- Closes the grease room over the tilt reducer on the side of a robot's wrist, and turns with the hand.
- Datum: the outer face of the reducer's flange, on its axis.
- Reducer: flange 159 mm across and 20 mm thick. Inside it a body of 136 mm stands up 10 mm, with a slow-turning carrier that reaches 12 mm. A 2 mm O-ring, in a groove halfway up that body, seals against this part's bore.
- Sixteen M6 screws on a 147 mm circle pass through this part and the flange into a 168 mm round housing, with threads 12 mm deep. Their clamping also holds the reducer against 780 N m.
- Grease is changed here through a standard M10 plug on the axis.
- Outermost face of the wrist: knocks, oil mist and dust.
- 60 per year.

The cap lies under the screws that hold the reducer, so it has to be solid at its rim: a thin pressed lid would yield and let the preload go. I turn it from 6061-T6, which keeps the wrist light.

The rim is a ring from 136 to 168 mm, flush with the housing outside and centred on the reducer's body inside. The room within is 14 mm deep, so the turning carrier clears it by 2 mm. An 8 mm roof closes it and gives the M10 plug five turns of thread.

The whole cap is 22 mm high. Sixteen holes have counterbores 7 mm deep that bury the screw heads, so none of them catches on a crate. An M6 x 45 screw then reaches 10 mm into the housing. The outer edge has a 3 mm chamfer against knocks, and the part is tumbled and painted. The rim's lower face, the bore, the counterbores' floors and the M10 thread are masked and stay bare: paint would creep under the screws and let the preload go, and in the bore it would spoil the fit on the reducer's body and the O-ring's seat.

CAD program (build123d, mm):

```python
"""Wrist cap."""

import math
from typing import NamedTuple
from build123d import *

WAYS = {"+X": (1, 0, 0), "-X": (-1, 0, 0), "+Y": (0, 1, 0), "-Y": (0, -1, 0), "+Z": (0, 0, 1), "-Z": (0, 0, -1)}
PITCH = {3: 0.5, 4: 0.7, 5: 0.8, 6: 1, 8: 1.25, 10: 1.5, 12: 1.75, 16: 2, 20: 2.5}  # ISO 261
CLEAR = {3: 3.4, 4: 4.5, 5: 5.5, 6: 6.6, 8: 9, 10: 11, 12: 13.5, 16: 17.5, 20: 22}  # ISO 273
SINK = {4: 8, 5: 10, 6: 11, 8: 15, 10: 18, 12: 20, 16: 26, 20: 33}  # DIN 974
LEAD_IN = 0.5
PLAY = 0.04  # comes off a spigot
TIGHT = 0.02
SLIP = 0.03
SPOT = [(0, 0)]


class Holes(NamedTuple):
    """Like holes in a face whose z points out of the metal. kind: clear, plain, tap, tap through, ream, ream to the floor or ream through."""
    face: Plane
    spots: list
    kind: str
    size: float
    depth: float
    sunk: float = 0
    chamfer: float = 0


class Servo(NamedTuple):
    """An AC servo: its flange lies on z = 0 and its shaft points to -z."""
    frame: float
    pilot: float
    circle: float
    screw: int
    flange: float
    shaft: float
    reach: float
    seat: float
    stator: float
    brake: float
    cap: float
    cap_d: float
    rotor: float
    key: tuple
    end_screw: int
    plug: int = 23


class Reducer(NamedTuple):
    """A cycloidal reducer: its output face lies on z = 0 and its input is on +z."""
    carrier: float
    length: float
    spigot: float
    flange: float
    nose: float
    front: float
    back: float
    tail: float
    bore: float
    case_spots: tuple
    case_screw: int
    out_spots: tuple
    out_screw: int
    face_ring: float = 0


class Gear(NamedTuple):
    module: float
    teeth: int
    width: float

    @property
    def radius(self):
        return self.module * self.teeth / 2

    @property
    def tip(self):
        return self.radius + self.module


def facing(way, x=0, y=0, z=0, turn=0):
    plane = Plane((x, y, z), x_dir=(0, 1, 0) if "X" in way else (1, 0, 0), z_dir=WAYS[way])
    return Plane(plane.location * Rot(0, 0, turn))


def polar(r, angle):
    return r * math.cos(math.radians(angle)), r * math.sin(math.radians(angle))


def ring(d, count, start=0):
    return tuple(polar(d / 2, start + 360 * k / count) for k in range(count))


def down(plane, z, spots, *how):
    """Holes that start at height z over a plane and run toward -z."""
    return Holes(plane.offset(z), list(spots), *how)


XY = Plane.XY
ELBOW_RISE = 160
FOREARM_LENGTH = 985
FLANGE_X = 210
RECESS = 5  # a carrier's pilot in its link
KEY_10 = (10, 8, 32, 5, "A")
KEY_6 = (6, 6, 28, 3.5, "A")
KEY_6_SHORT = (6, 6, 18, 3.5, "A")
LARGE = Servo(frame=180, pilot=114.3, circle=200, screw=12, flange=18, shaft=35, reach=70, seat=40, stator=122, brake=166, cap=210, cap_d=112, rotor=108, key=KEY_10, end_screw=8, plug=40)
MEDIUM = Servo(frame=130, pilot=110, circle=145, screw=8, flange=12, shaft=22, reach=55, seat=22, stator=130, brake=176, cap=210, cap_d=84, rotor=76, key=KEY_6_SHORT, end_screw=6)
SMALL = Servo(frame=100, pilot=95, circle=115, screw=8, flange=10, shaft=19, reach=55, seat=36, stator=98, brake=140, cap=170, cap_d=72, rotor=54, key=KEY_6, end_screw=6)
RV4 = Reducer(carrier=170, length=72, spigot=199, flange=252, nose=8, front=25, back=50, tail=65, bore=77, case_spots=ring(233, 12, 15), case_screw=10, out_spots=ring(116, 8, 22.5), out_screw=12, face_ring=93)
RV5 = Reducer(carrier=118, length=62, spigot=136, flange=159, nose=8, front=30, back=50, tail=60, bore=44, case_spots=ring(147, 16, 11.25), case_screw=6, out_spots=tuple(polar(48.5, 28 * k) for k in range(-4, 5)), out_screw=10)
RV6 = Reducer(carrier=94, length=56, spigot=113, flange=133, nose=4, front=18, back=38, tail=48, bore=20, case_spots=ring(123, 20, 9), case_screw=5, out_spots=ring(79, 12, 15), out_screw=6)
SUN_SMALL = (64, 76, 108, 78, ring(92, 6), 5)
HOLLOW_SHAFT = (79, 94, 120, 85, ring(104, 6), 5)  # the input of axis 3, which runs in two bearings of the reducer's own
PINION1, WHEEL1 = Gear(2.5, 30, 41), Gear(2.5, 102, 30)
PINION3, WHEEL3 = Gear(2, 35, 23), Gear(2, 77, 20)
PINION4, WHEEL4 = Gear(2, 38, 17), Gear(2, 77, 18)
WHEEL5, WHEEL5_HUB, WHEEL5_BORE = WHEEL4._replace(width=12), (54, 19.5), (-5, 14)  # its hub: diameter and end; its bore: from and to
PINION4_LENGTH = SMALL.seat + 1
SPUR = Gear(1.5, 32, 14)
MITRE5_HUB, MITRE6_HUB = (30, 42, 32, 61), (12, 26, 15, 30)  # bore, hub, front and back from the apex
B6006 = (30, 55, 13)
B6201 = (12, 32, 10)
B6801 = (12, 21, 5)
B6818, B6810 = (90, 115, 13), (50, 65, 7)
SEAL1 = (85, 110, 12)
SEAL3 = (55, 75, 8)
SEAL5 = (35, 47, 7)
TUBE1_D, TUBE3_D, TUBE_WALL = B6818[0], 60, 5  # the cable tubes slide into their seats, that of axis 1 also into its bearing, and are stepped down for their seals
DRUM_ROOF = 264
DOME_Z = 470
ELBOW_FRONT = 132
ELBOW_REAR = -49
AXIS4 = facing("-X", ELBOW_FRONT + RV4.back, 0, ELBOW_RISE)
MOTOR_PLATE = (254, 212, 16)
SPACER_LENGTH = 65
FOREARM_ROOT, WRIST_BACK = 240, 140
ROOT_PILOT = 96
SLEEVE_D, SLEEVE_FLANGE = 78, (100, 6)
HUB_LENGTH = FOREARM_ROOT - AXIS4.origin.X
NOSE_HALF = 46
CARTRIDGE_D, CARTRIDGE_SPIGOT = 76, 46
FRONT_SEAT = 58  # the front cartridge's flange lies inside the cheek, so that the gear room is shut all round
CROSS_BEARINGS, SUPPORT_Y, SPUR_Y = (42, 60), 56.5, 78
AXIS6 = facing("-X", 194)
CAP_D, CAP_T, CAP_ROOM = 168, 22, 14
CAP_HOLES = [down(XY, CAP_T, RV5.case_spots, "clear", 6, CAP_T, 7), down(XY, CAP_T, SPOT, "tap through", 10, CAP_T - CAP_ROOM)]
FLANGE_D, FLANGE_T, FLANGE_RECESS = 125, FLANGE_X - AXIS6.origin.X, 63


def outline(points, plane=XY):
    """A closed sketch; a third number rounds that corner."""
    with BuildSketch(plane) as sketch:
        Polygon(*[p[:2] for p in points], align=None)
        for p in points:
            if len(p) > 2:
                fillet(min(sketch.vertices(), key=lambda v: math.dist((v.X, v.Y), p[:2])), p[2])
    return sketch.sketch


def broken(points):
    """A profile in which a third number chamfers that corner."""
    out = []
    for before, p, after in zip([points[-1], *points], points, [*points[1:], points[0]]):
        for q in (before, after) if len(p) > 2 else ():
            share = p[2] / math.dist(p[:2], q[:2])
            out.append((p[0] + (q[0] - p[0]) * share, p[1] + (q[1] - p[1]) * share))
        out += [p] * (len(p) == 2)
    return out


def turn(points, plane=XY, mode=Mode.ADD):
    """Revolves (radius, height) points about a plane's z."""
    revolve(outline(points, Plane(plane.origin, plane.x_dir, -plane.y_dir)), Axis(plane.origin, plane.z_dir), mode=mode)


def drilled(holes):
    """Diameter and full depth of the drill that makes or starts these holes."""
    if holes.kind.startswith("tap"):
        return round(holes.size - PITCH[holes.size], 2), holes.depth + 2 * PITCH[holes.size] * (holes.kind == "tap")
    if holes.kind.startswith("ream"):
        return round(holes.size) - 0.25, holes.depth + {"ream": 1, "ream to the floor": 0.1}.get(holes.kind, 0)
    return CLEAR[holes.size] if holes.kind == "clear" else holes.size, holes.depth


def drill(*patterns):
    for holes in patterns:
        core, deep = drilled(holes)
        r = core / 2 if holes.kind == "clear" else holes.size / 2
        mouth = [(SINK[holes.size] / 2, 0), (SINK[holes.size] / 2, -holes.sunk), (r, -holes.sunk)] if holes.sunk else [(r, 0)]
        if holes.chamfer:
            mouth[:1] = [(mouth[0][0] + holes.chamfer, 0), (mouth[0][0], -holes.chamfer)]
        end = [(core / 2, -holes.depth), (core / 2, -deep), (0, -deep - 0.3 * core)] if holes.kind in ("tap", "ream", "ream to the floor") else [(0, -deep)]
        cutter = Solid.revolve(Face(Wire.make_polygon([(x, 0, z) for x, z in [(0, 0), *mouth, (r, -holes.depth), *end]])), 360, Axis.Z)
        add([holes.face.location * Pos(u, v) * cutter for u, v in holes.spots], mode=Mode.SUBTRACT)


def turned(profile, *holes):
    with BuildPart() as part:
        turn(broken(profile))
        drill(*holes)
    return part.part


SHY = 1  # a shaft ends so far inside its gear, so that the end screw clamps the gear on the thinnest shim
SHIM = 1


def blank(gear, bore):
    return [(bore / 2, 0, LEAD_IN), (gear.tip, 0), (gear.tip, gear.width), (bore / 2, gear.width, LEAD_IN)]


CROSS_END = SPUR_Y + SPUR.width - SHY
SLEEVE_SEAT = WRIST_BACK - MITRE5_HUB[3] - B6006[2]
CLIPS = {32: (33.7, 1.2), 55: (58, 2), 50: (47, 2)}  # DIN 472 and DIN 471: groove and thickness by bore or shaft
WHEEL5_X, SHAFT_LEAD = ELBOW_REAR + 18, 0.4
TUBE_SHAFT = (WHEEL5_X - WHEEL5_BORE[1] - 4, FOREARM_LENGTH - MITRE5_HUB[2])
HUB_BEARING, HUB_FLOAT = -9, 3  # from the forearm's root
HUB_SEAL = HUB_BEARING - HUB_FLOAT
HUB_WEB = HUB_SEAL - SEAL5[2] - 4
MOTOR6_END = ELBOW_REAR - MOTOR_PLATE[2] - SPACER_LENGTH + SMALL.reach
INNER_SHAFT = (MOTOR6_END + 3, FOREARM_LENGTH - MITRE6_HUB[2] - SHY)
WHEEL5_END = WHEEL5_HUB[1] + B6810[2]


def clip_groove(bore, z):
    """Profile points of a circlip groove whose lower flank lies at z, going down."""
    d, t = CLIPS[bore]
    w = {1.2: 1.3, 2: 2.15}[t]
    return [(bore / 2, z + w), (d / 2, z + w), (d / 2, z), (bore / 2, z)]


def wheel_on_bearing(gear, bearing):
    """One bore takes the centre gear's pilot and, shut in behind it, the bearing that runs on the cable tube."""
    r, z = bearing[1] / 2, bearing[2] + 3
    return [*blank(gear, bearing[1])[:3], (r - 3, gear.width, LEAD_IN), (r - 3, z), (r, z)]


def cable_tube(d, seal, flange, step, length):
    """The seal's track is smaller than the tube's seat, and ends in the 20 degree lead-in of DIN 3760."""
    r, track, bore = (d - SLIP) / 2, seal[0] / 2, seal[0] / 2 - TUBE_WALL
    return [(bore, -6, 3), (flange / 2, -6, LEAD_IN), (flange / 2, 0), (r, 0), (r, step), (track, step + 7), (track, length - 6), (track - 2.2, length), (bore, length, 1.5)]


def cartridge_profile(face, *neck):
    r = (CARTRIDGE_SPIGOT - PLAY) / 2
    return [(14, 39.5, 0.3), (r, 39.5, LEAD_IN), (r, face), (CARTRIDGE_D / 2, face, LEAD_IN), (CARTRIDGE_D / 2, face + 10), *neck,
            (25, SPUR_Y - 3), (24.3, SPUR_Y - 1), (16, SPUR_Y - 1, LEAD_IN), *clip_groove(32, 69.1), (16, CROSS_BEARINGS[0]), (14, CROSS_BEARINGS[0])]


TUBE1_LENGTH, LINER = DOME_Z + 4 - DRUM_ROOF, (65, 75.08, 80)  # the liner keeps the harness off the steel, and stands out at both ends: bore, outside, collar
PROFILES = {
    "axis_1_pinion": blank(PINION1, LARGE.shaft),
    "axis_1_wheel": wheel_on_bearing(WHEEL1, B6818),
    "axis_3_pinion": blank(PINION3, MEDIUM.shaft),
    "axis_3_wheel": blank(WHEEL3, HOLLOW_SHAFT[3]),
    "wrist_pinion": [*blank(PINION4, SMALL.shaft)[:3], (17, PINION4.width), (17, PINION4_LENGTH, LEAD_IN), (SMALL.shaft / 2, PINION4_LENGTH, LEAD_IN)],
    "axis_4_wheel": [*blank(WHEEL4, SUN_SMALL[3])[:3], ((B6006[1] + PLAY) / 2, WHEEL4.width, LEAD_IN), ((B6006[1] + PLAY) / 2, 3), (SUN_SMALL[3] / 2, 3)],
    "axis_5_wheel": [(B6006[0] / 2, WHEEL5_BORE[0], LEAD_IN), (20, WHEEL5_BORE[0], LEAD_IN), (20, 0), *blank(WHEEL5, B6006[0])[1:3], (WHEEL5_HUB[0] / 2, WHEEL5.width), (WHEEL5_HUB[0] / 2, WHEEL5_HUB[1]),
                     (B6810[0] / 2, WHEEL5_HUB[1]), (B6810[0] / 2, WHEEL5_END, LEAD_IN), (21.5, WHEEL5_END, LEAD_IN), (21.5, WHEEL5_BORE[1]), (B6006[0] / 2, WHEEL5_BORE[1])],
    "tube_shaft": [(B6801[1] / 2, TUBE_SHAFT[0]), *((B6006[0] / 2, z, SHAFT_LEAD) for z in TUBE_SHAFT), (B6801[1] / 2, TUBE_SHAFT[1], SHAFT_LEAD)],
    "inner_shaft": [(0, INNER_SHAFT[0]), *((B6801[0] / 2, z, SHAFT_LEAD) for z in INNER_SHAFT), (0, INNER_SHAFT[1])],
    "wrist_spur": blank(SPUR, MITRE6_HUB[0]),
    "wrist_idler": [*blank(SPUR, 28)[:3], (21, SPUR.width), (21, 16), (B6201[1] / 2, 16, LEAD_IN), *clip_groove(32, 2 + B6201[2]), (B6201[1] / 2, 2), (14, 2)],
    "idler_pin": [(3.3, -3.5), (SINK[6] / 2 - PLAY / 2, -3.5, 0.3), (SINK[6] / 2 - PLAY / 2, 0), (7.5, 0), (7.5, 4), (6, 4), (6, 13.8, 0.3), (3.3, 13.8)],
    "cross_shaft": [(0, MITRE6_HUB[2] + SHY), (6, MITRE6_HUB[2] + SHY, LEAD_IN), (6, MITRE6_HUB[3] + SHIM), (7.5, MITRE6_HUB[3] + SHIM, 0.3), (7.5, 51), (9.5, 51), (9.5, 60), (7.5, 60), (7.5, SPUR_Y, 0.3), (6, SPUR_Y),
                    (6, CROSS_END, LEAD_IN), (0, CROSS_END)],
    "cartridge": cartridge_profile(NOSE_HALF, (26.5, NOSE_HALF + 10), (26.5, SUPPORT_Y), (25, SUPPORT_Y)),
    "front_cartridge": cartridge_profile(FRONT_SEAT, (25, FRONT_SEAT + 10)),

    "shaft_sleeve": [(SEAL5[1] / 2, -6, LEAD_IN), ((SLEEVE_FLANGE[0] - PLAY) / 2, -6, LEAD_IN), ((SLEEVE_FLANGE[0] - PLAY) / 2, 0), (SLEEVE_D / 2 + TIGHT, 0), (SLEEVE_D / 2 + TIGHT, 46), (35, 56),
                     (35, SLEEVE_SEAT + 20, LEAD_IN), (27.5, SLEEVE_SEAT + 20, LEAD_IN), *clip_groove(55, SLEEVE_SEAT + B6006[2] + SHIM), (27.5, SLEEVE_SEAT - SHIM), (20, SLEEVE_SEAT - SHIM),
                     (20, 1), (SEAL5[1] / 2, 1)],
    "axis_1_tube": cable_tube(TUBE1_D, SEAL1, 138, 176, TUBE1_LENGTH),
    "tube_liner": [(LINER[0] / 2, -10, 3), (LINER[1] / 2, -10, LEAD_IN), (LINER[1] / 2, TUBE1_LENGTH), (LINER[2] / 2, TUBE1_LENGTH), (LINER[2] / 2, TUBE1_LENGTH + 5, 1), (LINER[0] / 2, TUBE1_LENGTH + 5, 3)],
    "axis_3_tube": cable_tube(TUBE3_D, SEAL3, 92, 164, 210),
    "forearm_hub": [(RV4.carrier / 2, -HUB_LENGTH - RECESS, LEAD_IN), (94, -HUB_LENGTH - RECESS, 1), (94, -38, 1), (90, -38), (90, 0, 1), ((ROOT_PILOT - PLAY) / 2, 0), ((ROOT_PILOT - PLAY) / 2, RECESS, LEAD_IN),
                    ((B6006[1] + PLAY) / 2, RECESS, LEAD_IN), ((B6006[1] + PLAY) / 2, HUB_SEAL), (SEAL5[1] / 2, HUB_SEAL, LEAD_IN), (SEAL5[1] / 2, HUB_SEAL - SEAL5[2]), (20, HUB_SEAL - SEAL5[2]),
                    (20, HUB_WEB), (42, HUB_WEB), (42, -HUB_LENGTH), (RV4.carrier / 2, -HUB_LENGTH)],
    "wrist_cap": [(RV5.spigot / 2, 0, LEAD_IN), (CAP_D / 2, 0, LEAD_IN), (CAP_D / 2, CAP_T, 3), (0, CAP_T), (0, CAP_ROOM), (RV5.spigot / 2, CAP_ROOM)],
    "tool_flange": [(RV6.carrier / 2, -FLANGE_T - 3, LEAD_IN), (FLANGE_D / 2, -FLANGE_T - 3, 1), (FLANGE_D / 2, 0, 1), (FLANGE_RECESS / 2, 0, LEAD_IN), (FLANGE_RECESS / 2, -6), (20, -6), (20, -FLANGE_T),
                    (RV6.carrier / 2, -FLANGE_T)],
    "centring_ring": [(20, -6, LEAD_IN), ((FLANGE_RECESS - PLAY) / 2, -6, LEAD_IN), ((FLANGE_RECESS - PLAY) / 2, 5.8, LEAD_IN), (20, 5.8, LEAD_IN)],
}

result = turned(PROFILES['wrist_cap'], *CAP_HOLES)
```
